A drone's lift motor has a rotating bell over a fixed hub. The shaft ties the bell to the bearings and carries the propeller's lift.

Datum: the bell's top face, on the axis; distances downward, in mm.

1. The bell's bore is 19.97 in diameter, from 0 to 26, with no chamfer.
2. Two 6004 bearings, 20 bore, sit at 26 to 38 and 48 to 60, with a loose spacer between them.
3. A ring, 3 thick with a 9 hole, closes against the lower bearing's inner ring from below, under an M8 screw 20 long.
4. The propeller's hub lies on the bell's top face. It is 6 thick, has a 26.2 hole, and must be centred on the axis.
5. Lift: 575 N, upward on the bell. The torque goes from bell to propeller directly.
6. Up to 2,100 rpm, in wet, dusty air. 80,000 a year.

Since the torque bypasses the shaft, its work is to locate and to hold against lift. I give it a head, 26 mm across and 3 mm high, that sits on top of the bell. The lift then pushes on the head and passes down the shaft to the screw and the lower bearing, and doesn't depend on the press fit. The same head centres the propeller's hub in its 26.2 mm hole.

The body is ground to 20.006 mm. That is a light press in the bearings and 0.036 mm of interference in the bell, enough to keep the two running true.

Neither heading nor grinding can leave a sharp corner between body and head. A radius of 0.3 mm there would ride on the edge of the bell's bore and hold the head up to 0.3 mm off the bell. So the body has an undercut right below the head, 2 mm wide and 0.5 mm deep, with corner radii of 0.3 mm. The upper radius ends 0.18 mm inside the edge of the bore, and the press keeps 24 of the bore's 26 mm. The undercut is turned before the body is ground.

At 59.5 mm long it ends 0.5 mm above the lower bearing's face, so the closing ring clamps the bearing and never bottoms on the shaft. The M8 thread is 19 mm deep.

A headed pin is what a cold header makes, with little waste. It can leave the head's rim out of true by more than the 0.2 mm of play in the hub's hole, so the rim is then turned to 26 mm, true to the body. Stainless steel 304 heads well and stands the spray.

The part in FreeCAD (millimetres):

```python
"""Motor shaft. z = 0 is the bell's top face, and z points up. BELL_BOSS and BEARING_Z are heights above a level 102 mm below that face."""

import math
import FreeCAD as App
import Part
from FreeCAD import Vector

PITCH = {3: 0.5, 4: 0.7, 5: 0.8, 6: 1, 8: 1.25, 10: 1.5}
SHAFT_D = 20
BEARING_Z = 42
SHAFT_FIT = SHAFT_D + 0.006
BELL_BOSS = 102
Z = Vector(0, 0, 1)


def line(points):
    """The edges of a line through points (r, z)."""
    return Part.makePolygon([Vector(r, 0, z) for r, z in points]).Edges


def arc(a, m, b):
    return Part.Arc(*[Vector(r, 0, z) for r, z in (a, m, b)]).toShape()


def turned(edges):
    """A closed profile revolved about z."""
    return Part.Face(Part.Wire(edges)).revolve(Vector(0, 0, 0), Z, 360)


def tapped(z, size, thread):
    """A metric thread of that depth, with its core hole three pitches deeper."""
    r = (size - PITCH[size]) / 2
    depth = thread + 3 * PITCH[size]
    return turned(line([
        (0, z - 1), (size / 2, z - 1), (size / 2, z + thread), (r, z + thread),
        (r, z + depth), (0, z + depth + 0.6 * r), (0, z - 1),
    ]))


SHAFT_L = BELL_BOSS - BEARING_Z - 0.5
HEAD_D, HEAD_H = 26, 3
UNDERCUT_W, UNDERCUT_T, UNDERCUT_R = 2, 0.5, 0.3      # below the head, so that no radius rides on the edge of the bell's bore
NECK_R = SHAFT_FIT / 2 - UNDERCUT_T

r = SHAFT_FIT / 2
bend_r = NECK_R + UNDERCUT_R
mid = UNDERCUT_R * (1 - math.sqrt(0.5))

profile = line([
    (bend_r, -UNDERCUT_W),
    (r, -UNDERCUT_W),
    (r, 0.8 - SHAFT_L),
    (r - 0.5, -SHAFT_L),
    (0, -SHAFT_L),
    (0, HEAD_H),
    (HEAD_D / 2 - 0.5, HEAD_H),
    (HEAD_D / 2, HEAD_H - 0.5),
    (HEAD_D / 2, 0),
    (bend_r, 0),
])
profile.append(arc((bend_r, 0), (NECK_R + mid, -mid), (NECK_R, -UNDERCUT_R)))
profile += line([(NECK_R, -UNDERCUT_R), (NECK_R, UNDERCUT_R - UNDERCUT_W)])
profile.append(arc((NECK_R, UNDERCUT_R - UNDERCUT_W), (NECK_R + mid, mid - UNDERCUT_W), (bend_r, -UNDERCUT_W)))

pin = turned(profile).cut(tapped(-SHAFT_L, 8, 19))

result = pin
Part.show(result)
```
